Spring balancers on a heavy robot arm pull through rods, and 600 of these are needed a year, four to a machine. Each rod slides through a PTFE-lined bush, 30 mm in bore and 20 mm long; its lower end carries a piston on an M16 × 45 screw with 20 mm of grip and a plastic spring guide on a 5 mm cross pin 60 mm above that end, and its upper end, 542 mm higher, enters a crosshead where an M16 × 120 screw with 96 mm of grip holds it. The pull swings between 4.2 and 8.1 kN over a 162 mm stroke, in splashed and dusty air.

The bush fixes the diameter, so strength is not the question: at the threaded ends 8,100 N / 504 mm² gives 16 MPa. What counts is a straight, hard, smooth surface that keeps the lined bush alive and does not rust. Bright C45 bar, ground and hard chromed to 29.96 mm over the chrome, gives that with little machining.

Both ends are faced square and tapped M16, 28 mm deep at the top and 29 at the bottom. Internal threads keep the outside free of steps, so the rod passes through the bush. Its upper end goes in first, as the edge of the cross hole near the lower one would scrape the lining. They leave a 7 mm wall round the thread.

The 5 mm cross hole goes right through, 60 mm from the lower end and clear of the bottom thread's drilling. Ends are chamfered 0.8 mm to enter the crosshead and piston.

CAD program (build123d, mm):

```python
"""Balancer rod. z runs up along it from the axis of the trunnion, the journal on which the crosshead swings: the lower end is at -610, the upper at -68."""

import math
from dataclasses import dataclass, replace
from build123d import *

ARM_L = 1050  # axis 2 to the elbow
SLIP = 0.04
LEAD_IN = 0.8
THREAD_PITCH = {3: 0.5, 4: 0.7, 5: 0.8, 6: 1, 8: 1.25, 10: 1.5, 12: 1.75, 16: 2, 20: 2.5}
TAP_DRILL = {3: 2.5, 4: 3.3, 5: 4.2, 6: 5, 8: 6.8, 10: 8.5, 12: 10.2, 16: 14, 20: 17.5}
CLEARANCE = {3: 3.4, 4: 4.5, 5: 5.5, 6: 6.6, 8: 9, 10: 11, 12: 13.5, 16: 17.5, 20: 22}
HEAD_D = {3: 5.5, 4: 7, 5: 8.5, 6: 10, 8: 13, 10: 16, 12: 18, 16: 24, 20: 30}  # ISO 4762
ANCHOR_Z = 195
SPRING_GUIDE = (46, 7.8)
ROD_X, ROD_D, ROD_SOCKET = 55, 30, 20
PISTON_Z, PISTON_T = 225, 20  # with the arm upright
CROSSHEAD_DOWN, CROSSHEAD_UP = 88, 45


def on(way, x=0, y=0, z=0):
    """A face through a point that looks along an axis; on upright faces its own y is up."""
    out = Vector(*(float(way[0] + "1") * (a == way[1]) for a in "XYZ"))
    return Plane((x, y, z), x_dir=(1, 0, 0) if way[1] == "Z" else Vector(0, 0, 1).cross(out), z_dir=out)


def pair(apart):
    return (-apart / 2, 0), (apart / 2, 0)


def outline(corners, face=Plane.XY):
    """A flat face from corners (u, v, radius). Two arcs that have no room on their side run into each other."""
    points, turns, edges = [Vector(*c[:2]) for c in corners], [], []
    sides = [b - a for a, b in zip(points, points[1:] + points[:1])]
    halves = [math.radians(side.get_angle(-before)) / 2 for before, side in zip(sides[-1:] + sides, sides)]
    legs = [c[2] / math.tan(half) if len(c) > 2 else 0 for c, half in zip(corners, halves)]
    room = [side.length / max(a + b, side.length) for side, a, b in zip(sides, legs, legs[1:] + legs[:1])]
    for k, (p, half) in enumerate(zip(points, halves)):
        a, b, leg = -sides[k - 1].normalized(), sides[k].normalized(), legs[k] * min(room[k - 1], room[k])
        turns.append((p + a * leg, p + (a + b).normalized() * leg * (1 - math.sin(half)) / math.cos(half), p + b * leg) if leg else (p,))
    for before, turn in zip(turns[-1:] + turns, turns):
        if (before[-1] - turn[0]).length > 1e-6:
            edges.append(Edge.make_line(before[-1], turn[0]))
        if len(turn) > 1:
            edges.append(Edge.make_three_point_arc(*turn))
    return face * Face(Wire(edges))


def turned(corners, face=Plane.XY):
    """A solid of revolution about a face's normal, from corners (diameter, height, radius)."""
    return face * Solid.revolve(outline([(c[0] / 2, *c[1:]) for c in corners], Plane.XZ), 360, Axis.Z)


def steps(start, *rounds):
    """Corners of a stepped shaft or bore: each round is (diameter, where it ends)."""
    ends = [start, *(z for _, z in rounds)]
    return [(d, z) for (d, _), a, b in zip(rounds, ends, ends[1:]) for z in (a, b)]


def profile(outside, inside=(), edge=LEAD_IN, sharp_at=()):
    """The closed section of a turned piece, both sides given from low z to high. Square outer corners are chamfered."""
    inside = list(inside) or [(0, outside[0][1]), (0, outside[-1][1])]
    points, out = [Vector(d / 2, z) for d, z in [*outside, *reversed(inside)]], []
    for k, p in enumerate(points):
        a, b = points[k - 1] - p, points[(k + 1) % len(points)] - p
        square = p.X > 0 and p.Y not in sharp_at and abs(a.dot(b)) < 1e-6 and a.cross(b).Z < 0 and min(a.length, b.length) > 2 * edge + 0.1
        out += [p + a.normalized() * edge, p + b.normalized() * edge] if square else [p]
    return [(2 * p.X, p.Y) for p in out]


class Feature:
    def within(self, place):
        """The same feature in the coordinates of a piece that stands at place."""
        return self.at(place.inverse())

    def at(self, place):
        return replace(self, face=Plane(place * self.face.location))


@dataclass(frozen=True)
class Holes(Feature):
    """Drilled holes; tapped to `thread`, or reamed; `sink` is a counterbore over the face."""
    face: Plane
    spots: tuple
    d: float
    depth: float
    tap: float = 0
    thread: float = 0
    pitch: float = 0
    sink: float = 0
    sink_d: float = 0
    ream: bool = False

    def cutters(self):
        corners = [(0, -self.depth - 0.3 * self.d), (self.d, -self.depth)]
        corners += [(self.d, -self.thread), (self.tap, -self.thread), (self.tap, 0)] if self.tap else [(self.d, 0)]
        corners += [(self.sink_d, 0), (self.sink_d, self.sink)] if self.sink else []
        drill = turned([*corners, (0, self.sink)])
        return [self.face.location * Pos(*spot) * drill for spot in self.spots]


def tapped(face, spots, size, thread):
    return Holes(face, tuple(spots), TAP_DRILL[size], thread + math.ceil(2 * THREAD_PITCH[size]), size, thread, THREAD_PITCH[size])


@dataclass(frozen=True)
class Screws(Feature):
    """Socket cap screws whose heads bear on a face, and pass through `grip` before their thread begins."""
    face: Plane
    spots: tuple
    size: int
    length: float
    grip: float
    sink: float = 0

    @property
    def clear(self):
        return Holes(self.face, self.spots, CLEARANCE[self.size], self.grip + 1, sink=self.sink, sink_d=math.ceil(HEAD_D[self.size] + 1.5))

    @property
    def tapped(self):
        return self.tapped_to(math.ceil(self.length - self.grip + 1.6 * THREAD_PITCH[self.size]))

    def tapped_to(self, depth):
        return tapped(self.face.offset(-self.grip), self.spots, self.size, depth)

    def tapped_through(self, wall):
        return self.tapped_to(math.ceil(wall + 2.2 * THREAD_PITCH[self.size]))


def machine(*features):
    """Cuts features out of the part that is being built."""
    if features:
        add([cutter for feature in features for cutter in feature.cutters()], mode=Mode.SUBTRACT)


CENTRE = ((0, 0),)
RODS = pair(2 * ROD_X)
ROD_TOP = ROD_SOCKET - CROSSHEAD_DOWN  # from the trunnion
ROD_END = PISTON_Z + PISTON_T - (ARM_L - ANCHOR_Z)
ROD_TOP_SCREWS = Screws(Plane.XY.offset(CROSSHEAD_UP - 17), RODS, 16, 120, CROSSHEAD_UP - 17 - ROD_TOP, 17)
PISTON_SCREWS = Screws(on("-Z", z=ROD_END - PISTON_T), RODS, 16, 45, PISTON_T)
ROD_PROFILE = profile(steps(ROD_END, (ROD_D - SLIP, ROD_TOP)))
GUIDE_PIN_D = 5
GUIDE_PIN_Z = ROD_END + 60
ROD_PIN_HOLE, GUIDE_PIN_HOLE = (Holes(on("+X", d / 2, 0, GUIDE_PIN_Z), CENTRE, GUIDE_PIN_D + play, d + 1) for d, play in ((ROD_D, 0), (SPRING_GUIDE[0], 0.3)))
ROD_CUTS = [*(replace(screws, spots=CENTRE).tapped for screws in (ROD_TOP_SCREWS, PISTON_SCREWS)), ROD_PIN_HOLE]
casting = turned(ROD_PROFILE)
cuts = ROD_CUTS

with BuildPart() as piece:
    add(casting)
    machine(*cuts)

result = piece.part
```
